The gripping end of a teaching robot's finger. Two of them face each other and stay parallel as they close, left and right alike.

Take the inner pivot as datum, with x forward and y away from the object. M2.5 pivot screws stand upright at (0, 0) and (0, 11). Links 3 mm thick run above and below the tip, and their inner faces are 6.2 mm apart. The gripping face must lie at y = -6, because the two tips have to meet there when the gripper is shut.

The usual object is an upright bottle, 50 mm across and up to 0.5 kg with its contents. It must not swing between the jaws. Thin card and small blocks must hold too. A stalled motor presses each tip on the work with up to 40 N at a width of 65 mm, and with up to 110 N at the full opening of 76 mm.

We build 2,000 grippers a year and would rather not pay for a mould.

The links leave 6.2 mm between them, so I cut the tip from 6 mm acrylic. A laser follows any outline at no extra cost, and this part is mostly outline.

A flat face would touch a bottle along one line and let it swing. The face therefore has a hollow from 5 to 32.5 mm forward, about 2.6 mm deep, with two gently curved flanks. Its root is rounded to 18 mm, tighter than the bottle's 25 mm radius, so the bottle bears on both flanks and never on the root.

Before and behind the hollow the face is serrated, 0.5 mm deep, with five notches in each stretch. Card and small blocks are held there. The front stretch ends at the nose, 41.5 mm ahead of the pivot.

The back tapers from a 4 mm radius round the outer pivot to a nose 5.5 mm wide. Four 4.3 mm holes and a small triangular window pierce the body. The pivot holes are drilled 2.6 mm in a jig, so that both tips hang parallel.

The part in CadQuery (millimetres):

```python
"""Fingertip."""

from math import acos, atan2, cos, degrees, radians, sin
import cadquery as cq

THICK = 6
LINK_GAP = 11
PIN_DRILL = 2.6
TIP_L, TIP_FACE, TIP_W, TIP_HEEL, TIP_R = 41.5, 6, 5.5, 4, 1.5
HOLLOW_FROM, HOLLOW_TO, HOLLOW_DEPTH = 5, 32.5, 2.8
HOLLOW_FLANK_R, HOLLOW_ROOT_R = 120, 18  # a bottle bears on both flanks, and so cannot swing
SERRATION_DEPTH, SERRATIONS = 0.5, 5
TIP_HOLE, TIP_HOLES = 4.3, ((9.5, 0.5), (17.5, 0.5), (25.5, 0.5), (35.5, -2))
TIP_WINDOW, TIP_WINDOW_R = ((5, 5), (19, 5), (5, 10.5)), 0.6


def polar(r, angle):
    return cq.Vector(r * cos(radians(angle)), r * sin(radians(angle)))


def fingertip_section():
    """The origin is the inner link's pin; the gripping face looks toward -y."""
    def serrated(x0, x1):
        return [(x0 + (x1 - x0) * k / (2 * SERRATIONS), -TIP_FACE + SERRATION_DEPTH * (k % 2)) for k in range(2 * SERRATIONS + 1)]

    nose = cq.Vector(TIP_L, TIP_W - TIP_FACE)
    eye = cq.Vector(0, LINK_GAP)
    root = cq.Vector((HOLLOW_FROM + HOLLOW_TO) / 2, HOLLOW_DEPTH - TIP_FACE)
    shoulder = eye + polar(TIP_HEEL, degrees(atan2((nose - eye).y, TIP_L) + acos(TIP_HEEL / (nose - eye).Length)))
    outline = (
        cq.Workplane("XY")
        .polyline([(-TIP_HEEL, LINK_GAP), *serrated(-TIP_HEEL, HOLLOW_FROM)])
        .radiusArc((root.x, root.y), HOLLOW_FLANK_R)
        .radiusArc((HOLLOW_TO, -TIP_FACE), HOLLOW_FLANK_R)
        .polyline([*serrated(HOLLOW_TO, TIP_L), (nose.x, nose.y), (shoulder.x, shoulder.y)])
        .threePointArc(eye + polar(TIP_HEEL, 135), (-TIP_HEEL, LINK_GAP))
        .wire()
    )
    return (
        cq.Sketch()
        .face(outline.val())
        .vertices(cq.selectors.NearestToPointSelector(root.toTuple()))
        .fillet(HOLLOW_ROOT_R)
        .reset()
        .vertices(cq.selectors.NearestToPointSelector(nose.toTuple()))
        .fillet(TIP_R)
        .reset()
        .push(TIP_HOLES)
        .circle(TIP_HOLE / 2, mode="s")
        .reset()
        .push([(0, 0), (0, LINK_GAP)])
        .circle(PIN_DRILL / 2, mode="s")
        .reset()
    )


window = cq.Sketch().polygon([*TIP_WINDOW, TIP_WINDOW[0]]).vertices().fillet(TIP_WINDOW_R).reset()

result = (
    cq.Workplane("XY")
    .placeSketch(fingertip_section())
    .extrude(THICK / 2, both=True)
    .cut(cq.Workplane("XY").placeSketch(window).extrude(THICK, both=True))
)
```
